In a two-pole, 50 Hz induction motor this part carries the rotor's current, and must let the motor give about 0.33 N m at 2,800 rpm; 8,000 are needed a year, and our foundry cannot cast pure aluminium. It sits in a laminated core 44 mm in diameter and 70 mm long, with an 18 mm bore, whose slots will be stamped to suit it, and it turns inside a stator with 24 slots. Beyond the core's faces the stator's windings begin at a radius of 23.4 mm and the nearest bearing housing stands 19.9 mm away, and a shaft collar 19.4 mm across must reach one face of the core.

Joints would add resistance, so bars and rings are die-cast in one piece through the core. With pure aluminium ruled out I use A380. It conducts much worse, so the sections are about twice what pure aluminium would need.

The 18 bars have 20 mm² each. They are drop-shaped, 3.6 mm wide outside and 2 mm inside, which leaves iron teeth of an even 3.2 mm. They stop 0.7 mm below the core's surface, so closed slots hold the metal in.

Over the core's length the bars twist by 15°, one stator slot. Each bar then always lies under a whole slot pitch, which evens out the pull of the teeth.

An end ring carries 1 / (2 sin 10°) = 2.9 times a bar's current. At 9 × 10 mm, less draft, it has 86 mm², over four times a bar's section. Its 25 mm bore clears the shaft's collar, and its outside stays 1.9 mm from the windings.

The model, in build123d:

```python
"""Rotor cage."""

from build123d import *

CORE_L = 70
BARS = 18
SKEW = 15
END_RING_R = 17
END_RING_W = 9
END_RING_L = 10
BAR_HEAD_D, BAR_HEAD_R, BAR_FOOT_D, BAR_FOOT_R = 3.6, 19.5, 2, 14.8


def section(*points):
    """A face through (radius, z) points, to be revolved about z."""
    with BuildSketch(Plane.XZ) as sketch:
        Polygon(*points, align=None)
    return sketch.sketch


def cage_bars():
    """Drop-shaped between parallel teeth, and skewed by one stator slot."""
    head, foot = BAR_HEAD_D / 2, BAR_FOOT_D / 2
    with BuildSketch() as slot:
        with BuildLine():
            outer = ThreePointArc((BAR_HEAD_R, -head), (BAR_HEAD_R + head, 0), (BAR_HEAD_R, head))
            inner = ThreePointArc((BAR_FOOT_R, foot), (BAR_FOOT_R - foot, 0), (BAR_FOOT_R, -foot))
            Line(outer @ 1, inner @ 0)
            Line(inner @ 1, outer @ 0)
        make_face()
    with BuildPart() as bar:
        add(Solid.extrude_linear_with_rotation(slot.face(), (0, 0, 0), (0, 0, CORE_L), SKEW))
    return [Rot(0, 0, 360 * i / BARS) * bar.part for i in range(BARS)]


def end_rings():
    inner, outer = END_RING_R - END_RING_W / 2, END_RING_R + END_RING_W / 2
    with BuildPart() as rings:
        for z, way in ((0, -1), (CORE_L, 1)):
            revolve(section((inner, z), (outer, z), (outer - 0.4, z + way * END_RING_L), (inner + 0.4, z + way * END_RING_L)), Axis.Z)
    return rings.part


# bars and rings are twice as heavy as pure aluminium would need, for the die-casting alloy
with BuildPart() as cage:
    add([*cage_bars(), end_rings()])

result = cage.part
```
